Two thin upright sheets form the roll cage of a small drone, and near the nose they need a tie that keeps them parallel.

- The sheets are 2.5 mm thick, with inner faces 42 mm apart.
- One stainless steel M3 x 8 screw comes through each sheet from outside, on a common axis, and enters the tie by 5.5 mm.
- The tie must hold the sheets apart when the craft, up to 800 g, rolls onto one of them, and hold them together when they are pushed outward.
- It must be possible to stop it turning while the second screw is tightened.
- It gets wet with seawater and is not always rinsed.
- Every gram counts in flight.
- Quantity: 1,000 a year.

A 42 mm spacer with a thread in each end is a bar job: 5.5 mm hexagon in 6061 aluminium, sawn, turned and anodised against the salt. In the threads the screws wear the anodising through, and there wet stainless steel would corrode the aluminium and seize. So the screws go in with PTFE barrier paste, which keeps the seawater out.

The hexagon stays for 5 mm at each end, where a spanner holds it and the sheets bear. Between the ends the bar is turned down to 4.6 mm. Over 32 mm that takes off (26.2 - 16.6) x 32 mm³, or about 0.8 g.

Each end has 7 mm of M3 thread for a screw that enters 5.5, so the screw clamps the sheet before it runs out of thread. The hole is drilled to 9.5 mm to leave room for the tap's lead. The last 2 mm of thread lies under the turned part, where the wall is 0.8 mm; the screw reaches only 0.5 mm into that stretch.

The model, in CadQuery:

```python
"""Cross standoff."""

import math
import cadquery as cq

M3_TAP_DRILL = 2.5
STANDOFF_THREAD = 7
CROSS_L, CROSS_AF, CROSS_D, CROSS_END = 42, 5.5, 4.6, 5

CROSS_DRILLED = STANDOFF_THREAD + 2.5

corner = CROSS_AF / math.sqrt(3)

waist = (
    cq.Workplane("XY", origin=(0, 0, CROSS_END))
    .circle(corner + 1)
    .circle(CROSS_D / 2)
    .extrude(CROSS_L - 2 * CROSS_END)
)

bore = (
    cq.Workplane("XZ")
    .polyline([
        (0, 0),
        (1.5, 0),
        (1.5, STANDOFF_THREAD),
        (M3_TAP_DRILL / 2, STANDOFF_THREAD),
        (M3_TAP_DRILL / 2, CROSS_DRILLED),
        (0, CROSS_DRILLED + 0.45),
    ])
    .close()
    .revolve(360, (0, 0), (0, 1))
)

standoff = (
    cq.Workplane("XY")
    .polygon(6, 2 * corner)
    .extrude(CROSS_L)
    .cut(waist)
    .cut(bore)
    .cut(bore.rotate((0, 0, 0), (1, 0, 0), 180).translate((0, 0, CROSS_L)))
)

result = standoff
```
